This shaft brings the drive of a solar toy out through its left side. Measured in mm from the body's seam, left positive, it turns in 2.5 holes, one blind from −3.8 to −12.05 and one open from 9.6 to 11.5; between them the factory fixes a gear with a 2.42 bore from 5.2 to 8.25, and outside a child pushes on a second gear with a hexagon socket, 2.1 across flats and ribbed to 1.9, from 11.8 to 15.1. It carries up to 12 mN m at stall and 22 rpm when walking, has to pass the lead limits for toys, and is needed 100,000 times a year.

Both gears must be fixed against turning, one for good and one by thumb, and the ends need stops. Heading and knurling do all that from wire without turning, so the usual leaded turning steel isn't needed. C10C forms well cold.

The shaft is 2.4 round and 27 long. One blow raises a 3.8 collar, 1.2 thick, from 8.25 to 9.45. The inner gear butts on it, and it stops 0.15 short of the left bearing. The other end stops 0.15 short of the blind floor, which takes the child's push.

The inner seat is knurled to 2.5, so it bites the bore by 0.08. From 11.5 outward the end is a hexagon 2 across flats. At stall its shear stress is 12 / 1.5 = 8 MPa, so size is set by handling and not by torque.

CAD program (build123d, mm):

```python
"""Output shaft."""

from build123d import *

LEAD_IN = 0.3
END_PLAY = 0.15
FLANK = 11.5  # half the width
AXLE_AF = 2
AXLE_CHAMFER = 0.4
OUTPUT_SHAFT_D, OUTPUT_SHAFT_L, OUTPUT_SHAFT_END = 2.4, 27, 15.1  # round, with a hexagon end for the drive gear
OUTPUT_COLLAR_D = 3.8
OUTPUT_COLLAR_T = 1.2
KNURL_D = 2.5
OUTPUT_BOSS_END = 9.6
OUTPUT_WHEEL = 5.2
OUTPUT_HUB_END = OUTPUT_BOSS_END - END_PLAY - OUTPUT_COLLAR_T


def hex_outline(across_flats, turn=0):
    with BuildSketch() as outline:
        RegularPolygon(across_flats / 2, 6, major_radius=False, rotation=turn)
    return outline.sketch


def output_shaft_profile():
    """Radius and height from the seam, from the right end to the left: journal, knurled seat, collar, journal."""
    start, radius, collar_end = OUTPUT_SHAFT_END - OUTPUT_SHAFT_L, OUTPUT_SHAFT_D / 2, OUTPUT_HUB_END + OUTPUT_COLLAR_T
    return [(0, start), (radius - LEAD_IN, start), (radius, start + LEAD_IN), (radius, OUTPUT_WHEEL - LEAD_IN), (KNURL_D / 2, OUTPUT_WHEEL),
            (KNURL_D / 2, OUTPUT_HUB_END), (OUTPUT_COLLAR_D / 2, OUTPUT_HUB_END), (OUTPUT_COLLAR_D / 2, collar_end), (radius, collar_end),
            (radius, OUTPUT_SHAFT_END - AXLE_CHAMFER), (radius - AXLE_CHAMFER, OUTPUT_SHAFT_END), (0, OUTPUT_SHAFT_END)]


with BuildPart() as shaft:
    with BuildSketch(Plane.XZ):
        Polygon(*output_shaft_profile(), align=None)
    revolve(axis=Axis.Z)
    with BuildSketch(Plane.XY.offset(FLANK)):
        Circle(OUTPUT_SHAFT_D)
        add(hex_outline(AXLE_AF), mode=Mode.SUBTRACT)
    extrude(amount=OUTPUT_SHAFT_END - FLANK, mode=Mode.SUBTRACT)

result = shaft.part
```
